We need the lower half of a toy quadcopter's body; all else is built into it. Heights count from the ground, distances from the craft's centre.

- Four arms end in pods, with rotor axes at 113 mm. In each pod sits a drive plate 19.8 mm across, underside at 20.6. Its gear wheel below is 17.2 across. The rotor shaft ends at 15.0 and must not drop over 2 mm.
- The upper half meets it at 27, with 3.4 mm bosses at 45 and 85 along each arm, ending at 35.5 and 30.
- The nose lies midway between two arms. On that line, door pins of 3.2 mm lie 23.2 forward, 11.8 up. The door is 28.2 wide.
- A battery box rests at 17.6 on four points, 17.3 along and across.
- Lenses 7.1 across hang at 96.6 on each arm, rims at 18.8.
- A 1.7 mm screw comes up through both halves 14.2 beyond each rotor axis.
- At the nose a switch lever, 2 wide and 1.5 high, slides 2 mm sideways at 25.2. At the tail the door's latch, 9 wide, passes through the wall and reaches up to 22.3.

It must survive a 0.5 m fall at 120 g. Yearly need: 200,000.

This piece locates the drives, the door and the battery box, so I mould it in ABS, which holds its size and takes knocks, with 0.9 mm walls to save mass.

In each pod five ribs carry the drive plate and grip its rim: they stand 19.7 mm across, so the plate goes in 0.1 mm tight. A pad on the pod's floor ends at 14.0 mm and stops the shaft after a drop of 1 mm.

Hollow towers at 45 and 85 mm rise to the upper half's bosses, with a 1 mm cup that centres each one. Screws go up inside them from below.

Four feet 63 mm out hold the belly 7 mm off the ground, so a level fall lands on them first; tilted between about 13° and 25° along an arm, the craft lands on a pod instead, and tilted further, on a guard. I have no sum for those blows, so the first mouldings, built up to 120 g, must be dropped from 0.5 m onto a foot, a pod and a guard before the part is released. The bay's opening is 28.8 mm wide, 0.3 mm clear of the door on each side. Webs from the two tail posts to the nearest towers carry the cell's load past the vent slots. The pins lie in open cradles braced to the nose posts. The windows in the pods' side walls need eight slides in the mould.

The part in CadQuery (millimetres):

```python
"""Lower shell."""

import math
import cadquery as cq

ARM = 113  # centre to rotor axis
POD_R = 12
WAIST = 24  # x and y of the seam between two arms
SEAM = 27  # height of the joint between the shells
WALL = 0.9
DRAFT = 1.5
RIB_DRAFT = 0.6
OUTLINE = [(WAIST, WAIST), (35, 17), (55, 11.6), (72, 9), (87, 7.7), (96, 8.4), (105, 10.9), (ARM, POD_R)]  # along the arm, half width
BELLY = [(0, 20), (30, 20), (42, 18.2), (60, 13.2), (80, 9), (92, 7.6), (97, 9), (102, 13.2), (108, 15), (ARM, 15)]  # from the centre, depth under the seam
BELLY_FULL = [(0, 5), (36, 5), (62, 3), (90, 2.6), (108, 6), (ARM, 6)]  # fullness of the section: 2 an ellipse, 6 nearly square
STATIONS = [0, 13, 21, 29, 37, 45, 53, 61, 69, 76, 82, 87, 91, 94, 97, 100, 103, 106, 109, 110.3, 111.4]  # where the loft's sections stand
POD_FLOOR = SEAM - BELLY[-1][1]
KEEL_ANGLE = 135  # the nose lies between the far and the left arm
KEEL = cq.Location((0, 0, 0), (0, 0, 1), KEEL_ANGLE)  # x to the nose, y to the left
NOSE = WAIST * math.sqrt(2)
WHEEL_Z = 15.8
PLATE_Z = 20.6
PLATE_R = 9.9
SEAT_ANGLES, SEAT_R, RIB_T = (0, 78, -78, 132, -132), 9.2, 0.9  # ribs of the pod that carry the plate
SEAT_PRESS, SEAT_GRIP_L, SEAT_LEAD = 0.1, 1.3, 0.6  # they rise round its rim, and it is pressed in between them
SHAFT_HEAD_T = 0.8
END_PLAY = 0.6  # under the propeller's hub; it leaves the nylon carrier room to swell
POD_SCREW_AT = 14.2
LUG_T = 1.2
LUG_WALL = 1.0
EAR = (4.2, 2, POD_SCREW_AT + 2.8)
EAR_H = 3.6
PILOT_D = 1.35
CLEAR_D = 1.9
TOWERS = {45: 35.5, 85: 30}  # along each arm: the height at which the upper shell's boss stands on the tower
TOWER_D, TOWER_BORE, TOWER_FLOOR, TOWER_CUP = 5.5, 3.6, 1.2, 1.0
BOSS_D = 3.4
FOOT_X, FOOT_D, FOOT_TAPER, FOOT_EDGE, SKID_HOLE_D = 63, 9.8, 6, 2, 3
WINDOWS, WINDOW_Z = [(-5.5, 0), (4, 8.2)], (15.8, 19.9)  # in the pod's wall, from the rotor axis
CATCH_PAD_D, CATCH_PAD_TOP = 2.2, WHEEL_Z - SHAFT_HEAD_T - END_PLAY - 0.4  # on the pod's floor: it backs the shaft while the propeller is off
NICK_W, NICK_Y, NICK_TOP = 1.6, 6.2, 21.5  # through the arm's edge, on each side of the lens
ARM_VENTS = [(34.7, 1.9, 12.6), (34.7, 5.5, 12.6), (36.2, 9.1, 9.6), (52, 0, 6), (52, 3.6, 6), (76, 1.8, 9), (ARM, 3.2, 13), (ARM, 6.6, 8)]  # under each arm and pod: along, across, length
BELLY_VENT_Y, BELLY_VENT_L = 22, 11  # beside the bay
POST_WEB_TOP = (11.5, 14.5)  # webs from the board's tail posts to the screw towers: height at the post and at the tower
LENS_X = 96.6
LENS_D = 7.1
LENS_GAP = 0.08
LIGHT_Z = 18.8
LIGHT_T = 0.8
COLLAR_Z, COLLAR_HOLE_D = 17.4, 5.4  # holds the lens and its light board
STUB_AT, STUB_D, STUB_TOP = (30.4, 7.6), 2.2, max(TOWERS.values()) + TOWER_CUP  # what is left of the sprue, on the keel
SEAM_RIB_AT, SEAM_RIB_W, SEAM_RIB_UP = 53, 2.8, 1.4  # they locate the upper shell
BELLY_Z = SEAM - BELLY[0][1]
BAY_W, BAY_END, BAY_NOTCH_TOP, DOOR_GAP = 28.8, 18.5, 14.6, 0.3
HINGE_X = 23.2
HINGE_Z = 11.8
HINGE_PIN_D = 3.2
TONGUE_W = 22.4
KNUCKLE_R = HINGE_Z - BELLY_Z
CRADLE_TOP = 13
CRADLE_T = 1.7
STOP_GAP = 0.4
CRADLE_END = HINGE_X + KNUCKLE_R + STOP_GAP + 1.2  # the cradles run on round the corners of the door's opening
LIP_X = -34.7
CATCH_TOP = 22.6
CATCH_W = 10.2
PANEL = 1.0
DOOR_T = 1.1
VENTS = 5
VENT_PITCH = 4.4
VENT_W = 2
CELL_T = 7.5
CELL_Z = BELLY_Z + DOOR_T
BOX_ROOF = CELL_Z + CELL_T + 2
BOX_TOP = BOX_ROOF + PANEL
BOARD_HOLES = [(x * 17.3, y * 17.3) for x in (-1, 1) for y in (-1, 1)]
LEVER_L = 2
LEVER_W = 1.5
SWITCH_TRAVEL = 2
SWITCH_Z = 25.2


def slope(degrees):
    return math.tan(math.radians(degrees))


def place(x, y, turn):
    return cq.Location((x, y, 0), (0, 0, 1), turn)


def post(d, z0, z1, draft=RIB_DRAFT, x=0, y=0):
    """A round pin or hole that is d across at z0 and widens by its draft toward z1."""
    h, base, up = abs(z1 - z0), cq.Vector(x, y, z0), cq.Vector(0, 0, 1 if z1 > z0 else -1)
    return cq.Solid.makeCone(d / 2, d / 2 + h * slope(draft), h, base, up) if draft else cq.Solid.makeCylinder(d / 2, h, base, up)


def rib(x0, x1, y0, y1, z0, z1, draft=RIB_DRAFT):
    """A rib or pocket that has these sides at z0 and widens by its draft toward z1."""
    (x0, x1), (y0, y1) = sorted((x0, x1)), sorted((y0, y1))
    a, b = ([(x0 - g, y0 - g, z), (x1 + g, y0 - g, z), (x1 + g, y1 + g, z), (x0 - g, y1 + g, z)] for z, g in ((z0, 0), (z1, abs(z1 - z0) * slope(draft))))
    loops = [a, b, *([a[i - 1], a[i], b[i], b[i - 1]] for i in range(4))]
    faces = [cq.Face.makeFromWires(cq.Wire.makePolygon([cq.Vector(*p) for p in loop], close=True)) for loop in loops]
    return cq.Solid.makeSolid(cq.Shell.makeShell(faces)).fix()


def keep(shape, origin, normal):
    """The part of a shape that lies on the side of a plane to which the normal points."""
    plane = cq.Plane(origin, (0, 1, 0), normal)
    return shape.intersect(cq.Workplane(plane).box(200, 200, 100, centered=(True, True, False)).val())


def on_arms(*shapes):
    return [s.moved(place(0, 0, 90 * k)) for k in range(4) for s in shapes]


def on_keel(*shapes):
    return [s.moved(KEEL) for s in shapes]


def curve(table, start=0.0, end=0.0):
    """A fair function through a table's rows that never overshoots them; start and end are its slopes there."""
    xs, ys = zip(*table)
    steps = [b - a for a, b in zip(xs, xs[1:])]
    rates = [(b - a) / h for a, b, h in zip(ys, ys[1:], steps)]
    slopes = [start, *(3 * (g + h) / ((g + 2 * h) / p + (2 * g + h) / q) if p * q > 0 else 0 for p, q, g, h in zip(rates, rates[1:], steps, steps[1:])), end]

    def value(x):
        if x >= xs[-1]:
            return ys[-1] + end * (x - xs[-1])
        k = max(sum(a <= x for a in xs) - 1, 0)
        t, h = (x - xs[k]) / steps[k], steps[k]
        return (1 + 2 * t) * (1 - t) ** 2 * ys[k] + t * (1 - t) ** 2 * h * slopes[k] + t * t * (3 - 2 * t) * ys[k + 1] + t * t * (t - 1) * h * slopes[k + 1]

    return value


SEAM_LAW = curve([(x * x - y * y, x * y) for x, y in OUTLINE], end=POD_R / ARM / 2)
POD_STATION = math.sqrt(ARM**2 - POD_R**2)
HEIGHT = curve(BELLY)
FULLNESS = curve(BELLY_FULL)


def seam_point(station):
    spot = complex(station * abs(station), 2 * SEAM_LAW(station**2)) ** 0.5
    return spot.real, spot.imag


def skin_point(station, t):
    """A point of the skin, on the section that runs from the arm's ridge (t = 0) to the seam (t = 1)."""
    xs, ys = seam_point(station)
    ridge = xs - ys * ys / xs * (ARM - xs) / (ARM - WAIST)
    n, a = FULLNESS(math.hypot(xs, ys)), t * math.pi / 2
    q = math.sin(a) / (math.sin(a) ** n + abs(math.cos(a)) ** n) ** (1 / n)
    x, y = ridge + (xs - ridge) * q, ys * q
    out = min(abs(x * y) / SEAM_LAW(abs(x * x - y * y)), 1)
    rise = HEIGHT(math.hypot(x, y)) * (1 - out**n) ** (1 / n) if t < 1 else 0
    q *= 1 - slope(DRAFT) * rise / math.hypot(xs - ridge, ys)
    return cq.Vector(ridge + (xs - ridge) * q, ys * q, SEAM - rise)


def section(station, depth):
    """One section of the skin, or of the surface that lies depth under it."""
    points, count = [], 18
    for k in range(count + 1):
        t = min(max(k / count, 0.01), 0.98)
        along = skin_point(min(station + 0.5, POD_STATION), t) - skin_point(max(station - 0.5, 0), t)
        normal = along.cross(skin_point(station, t + 0.005) - skin_point(station, t - 0.005)) * -1
        if station == 0:
            normal = cq.Vector((normal.x + normal.y) / 2, (normal.x + normal.y) / 2, normal.z)
        flat_x, flat_y = station == POD_STATION or station == k == 0, k == 0
        normal = cq.Vector(0 if flat_x else normal.x, 0 if flat_y else normal.y, 0 if k == count else normal.z)
        points.append(skin_point(station, k / count) - normal.normalized() * depth)
    return cq.Edge.makeSpline(points, parameters=[float(k) for k in range(count + 1)])


def skin_faces(depth):
    """Half an arm is lofted and its last section revolved into the pod's end; mirror and pattern give the X."""
    sections = [cq.Wire.assembleEdges([section(station, depth)]) for station in (*STATIONS, POD_STATION)]
    half_arm = next(f for f in cq.Solid.makeLoft(sections).Faces() if f.geomType() == "BSPLINE")
    last = max(half_arm.Edges(), key=lambda e: e.positionAt(0.5).x)
    low, high = sorted((last.startPoint(), last.endPoint()), key=lambda p: p.z)
    centre = cq.Vector(ARM, 0, SEAM)
    profile = cq.Wire.assembleEdges([last, cq.Edge.makeLine(high, centre), cq.Edge.makeLine(centre, low)])
    pod = cq.Solid.revolve(profile, [], 180, cq.Vector(ARM, 0, 0), cq.Vector(ARM, 0, -1))
    pod_end = next(f for f in pod.Faces() if f.geomType() == "REVOLUTION")
    return cq.Shell.makeShell(on_arms(half_arm, half_arm.mirror("XZ"), pod_end)).Faces()


def seam_wire(faces):
    return cq.Wire.assembleEdges([e for f in faces for e in f.Edges() if e.Length() > 1 and abs(e.positionAt(0.5).z - SEAM) < 1e-4])


def skin(depth=0.0):
    """The solid body below the seam, less depth all round."""
    faces = skin_faces(depth)
    return cq.Solid.makeSolid(cq.Shell.makeShell([*faces, cq.Face.makeFromWires(seam_wire(faces))])).fix()


def half_shell():
    outer, inner = skin_faces(0.0), skin_faces(WALL)
    rim = cq.Face.makeFromWires(seam_wire(outer), [seam_wire(inner)])
    return cq.Solid.makeSolid(cq.Shell.makeShell([*outer, *inner, rim])).fix()


FULL_BODY = skin()
MID_BODY = skin(WALL / 2)  # to the middle of the shell's wall
ROOM = MID_BODY.fuse(cq.Solid.makeBox(4 * ARM, 4 * ARM, 30, cq.Vector(-2 * ARM, -2 * ARM, SEAM)))


def inside(*shapes):
    """Ribs and bosses, trimmed to the middle of the shell's wall; what passes the seam is kept."""
    return [piece for s in shapes for piece in s.intersect(ROOM).Solids()]


def bracket(plan, top, bottom, inset=0.0):
    """A flared bracket on the pod's end, or the room inside its walls; it is widest at the seam."""
    root, tip, reach = plan
    points = [(POD_R - 2.5, -root), (reach, -tip), (reach, tip), (POD_R - 2.5, root)]
    face = cq.Face.makeFromWires(cq.Wire.makePolygon([cq.Vector(x, y, 0) for x, y in points], close=True))
    outline = face.fillet2D(tip, [v for v in face.Vertices() if v.X > reach - 0.01]).outerWire()
    if inset:
        outline = outline.offset2D(-inset, "intersection")[0]
    outline = outline.moved(cq.Location((ARM, 0, top)))
    solid = cq.Solid.extrudeLinear(outline, [], cq.Vector(0, 0, bottom - top), -RIB_DRAFT if inset else RIB_DRAFT)
    return solid.cut(FULL_BODY if inset else MID_BODY)


def foot(inset=0.0):
    """A foot under an arm, which is also the socket for a skid."""
    r, top = FOOT_D / 2 - inset, SEAM - 8 + inset
    cone = post(2 * r + 2 * inset * slope(FOOT_TAPER), inset, top, FOOT_TAPER, FOOT_X)
    return cq.Workplane(obj=cone).edges("<Z").fillet(FOOT_EDGE - inset).val()


def bay_opening():
    """The door's opening in the belly, which runs out through the tail wall."""
    main = rib(LIP_X - 8, BAY_END, -BAY_W / 2, BAY_W / 2, BELLY_Z, BAY_NOTCH_TOP, -DRAFT)
    tongue = rib(BAY_END - 1, HINGE_X + KNUCKLE_R + STOP_GAP, -TONGUE_W / 2 - DOOR_GAP, TONGUE_W / 2 + DOOR_GAP, BELLY_Z - 1, CRADLE_TOP + 1, -RIB_DRAFT)
    return main.fuse(tongue, rib(LIP_X - 8, BAY_END, -BAY_W / 2, BAY_W / 2, BELLY_Z, BELLY_Z - 1, DRAFT)).clean()


def pod_windows(side, reach=POD_R + 2):
    return [rib(ARM + a, ARM + b, side * 5.5, side * reach, *WINDOW_Z, 0) for a, b in WINDOWS]


def lens_nicks():
    return [rib(LENS_X - NICK_W / 2, LENS_X + NICK_W / 2, s * NICK_Y, s * POD_R, NICK_TOP, POD_FLOOR) for s in (-1, 1)]


def catch_notch():
    """The latch's way through the tail wall."""
    return rib(-NOSE - 2, 3 - NOSE, -CATCH_W / 2, CATCH_W / 2, CATCH_TOP, BAY_NOTCH_TOP - 1)


def lever_notch():
    half = (LEVER_L + SWITCH_TRAVEL + 1) / 2
    return rib(NOSE - 2, NOSE + 1, -half, half, SWITCH_Z - LEVER_W / 2 - 0.5, SEAM + 1, 3)


def seam_rib(station, side):
    x, y = seam_point(station)
    (x0, y0), (x1, y1) = seam_point(station - 1), seam_point(station + 1)
    tall = rib(-RIB_T / 2, RIB_T / 2, -side * (WALL + 0.25), -side * SEAM_RIB_W, SEAM + SEAM_RIB_UP, BELLY_Z)
    root = keep(rib(-RIB_T / 2, RIB_T / 2, 0, -side * SEAM_RIB_W, SEAM + SEAM_RIB_UP, BELLY_Z), (0, 0, SEAM - 0.4), (0, 0, -1))
    return tall.fuse(root).clean().moved(place(x, side * y, side * math.degrees(math.atan2(y1 - y0, x1 - x0))))


def carrier_seat(angle):
    """A rib that carries the carrier's plate and grips its rim."""
    grip, top, wall = PLATE_R - SEAT_PRESS / 2, PLATE_Z + SEAT_GRIP_L + 2 * SEAT_LEAD, POD_R + 3
    crest = [(grip + SEAT_LEAD, top), (wall, top)]
    if abs(angle) == SEAT_ANGLES[1]:
        clear, tip = POD_R - WALL - 0.15, SEAM + SEAM_RIB_UP
        crest = [(grip + 0.25, top), (grip + 0.35, tip), (clear - 0.3, tip), (clear, tip - 0.6), (clear + 0.02, SEAM - 0.4), (wall, SEAM - 0.4)]
    seat = (
        cq.Workplane("XZ")
        .polyline([(wall, POD_FLOOR), *crest[::-1], (grip + 0.01, PLATE_Z + SEAT_GRIP_L), (grip, PLATE_Z), (SEAT_R, PLATE_Z), (SEAT_R - 0.1, POD_FLOOR)])
        .close()
        .extrude(RIB_T, both=True)
        .intersect(cq.Workplane(obj=rib(0, 2 * wall, -RIB_T / 2 + 0.08, RIB_T / 2 - 0.08, SEAM + 2, POD_FLOOR - 1)))
    )
    return seat.val().moved(place(ARM, 0, angle))


def vent(x, y, length, turn=0):
    return cq.Workplane("XY", origin=(x, y, BELLY_Z - 1)).slot2D(length, VENT_W, turn).extrude(SEAM - BELLY_Z).val()


def post_web():
    """Along an arm, from a post of the board to the first screw tower: it carries the cell's weight past the vents."""
    start, end = math.hypot(*BOARD_HOLES[0]) + BOSS_D / 2 - 0.5, min(TOWERS) - TOWER_D / 2 + 0.3
    low, high = POST_WEB_TOP
    return keep(rib(start, end, -RIB_T / 2, RIB_T / 2, high + 0.1, BELLY_Z - 1), (start, 0, low), (high - low, 0, start - end))


lens_bore = LENS_D + 2 * LENS_GAP
towers = [post(TOWER_D, z + TOWER_CUP, BELLY_Z - 1, x=x) for x, z in TOWERS.items()]
seats = [*map(carrier_seat, SEAT_ANGLES), post(CATCH_PAD_D, CATCH_PAD_TOP, POD_FLOOR, 3, ARM)]

# under the upper shell's lug
ear = bracket(EAR, SEAM, SEAM - EAR_H).cut(bracket(EAR, SEAM - LUG_T, SEAM - EAR_H, LUG_WALL))
ear = keep(ear, (ARM + POD_R, 0, SEAM - EAR_H + 0.2), (-slope(20), 0, 1))
ear = ear.cut(post(CLEAR_D, SEAM, SEAM - LUG_T, 0, ARM + POD_SCREW_AT)).clean()

vents = on_arms(*(vent(x, side, length) for x, y, length in ARM_VENTS for side in sorted({y, -y})), *lens_nicks())
vents += on_keel(*(vent((k - (VENTS - 1) / 2) * VENT_PITCH, s * BELLY_VENT_Y, BELLY_VENT_L, 90) for k in range(VENTS) for s in (-1, 1)))
collar = post(lens_bore + 2 * RIB_T, PLATE_Z, POD_FLOOR, x=LENS_X)
arm_ribs = inside(*towers, *seats, collar, *(seam_rib(SEAM_RIB_AT, side) for side in (-1, 1)))
posts = [post(BOSS_D, BOX_ROOF, BELLY_Z - 1, x=x, y=y) for x, y in BOARD_HOLES]
cheek = TONGUE_W / 2 + DOOR_GAP

# the door's pins lie in these, and webs to the board's posts brace them
cradles = []
hinge_slot = cq.Workplane("XZ").center(HINGE_X, HINGE_Z + 1).slot2D(2 + HINGE_PIN_D + 0.3, HINGE_PIN_D + 0.3, 90).extrude(BAY_W / 2, both=True).val()
for s in (-1, 1):
    cradle = rib(BAY_END + 0.6, CRADLE_END, s * (cheek - 0.5), s * (cheek + CRADLE_T), CRADLE_TOP, BELLY_Z - 1)
    x, y = BOARD_HOLES[-1]
    web = rib(0, 5.8, -RIB_T / 2, RIB_T / 2, CRADLE_TOP - 0.5, BELLY_Z - 1).moved(place(x, s * y, -s * 52))
    cradles += cradle.fuse(web).cut(hinge_slot).clean().Solids()

stub = post(STUB_D, STUB_TOP, BELLY_Z - 1, 1, *STUB_AT)

arm_holes = [post(SKID_HOLE_D, -1, 2, 0, FOOT_X)]
for x, z in TOWERS.items():
    arm_holes.append(post(TOWER_BORE, z - TOWER_FLOOR, BELLY_Z - 1, x=x))
    arm_holes.append(post(CLEAR_D, z - TOWER_FLOOR, z, 0, x))
    arm_holes.append(post(BOSS_D + 0.2, z, z + TOWER_CUP, 2, x))
arm_holes.append(post(lens_bore, LIGHT_Z + LIGHT_T, POD_FLOOR - 1, x=LENS_X))
arm_holes.append(post(COLLAR_HOLE_D, LIGHT_Z, PLATE_Z + 0.5, 0, LENS_X))
arm_holes += pod_windows(1) + pod_windows(-1)
arm_holes = foot(WALL).fuse(*arm_holes).clean().Solids()
pilots = [post(PILOT_D - 0.1, BOX_ROOF - 6.5, BOX_TOP, x=x, y=y) for x, y in BOARD_HOLES]

shell = half_shell().cut(*vents).clean()
shell = shell.fuse(*on_arms(*arm_ribs, ear, foot().cut(MID_BODY)), *inside(*on_keel(*posts, *cradles, stub))).clean()
shell = shell.fuse(*on_arms(post(lens_bore + 2 * RIB_T, PLATE_Z, COLLAR_Z, x=LENS_X))).clean()
shell = shell.fuse(*inside(*(post_web().moved(place(0, 0, KEEL_ANGLE + 180 + s * 45)) for s in (-1, 1)))).clean()
shell = shell.cut(*on_arms(*arm_holes)).clean()
shell = shell.cut(*on_keel(bay_opening(), catch_notch(), lever_notch(), *pilots)).clean()

result = cq.Workplane(obj=shell)
```
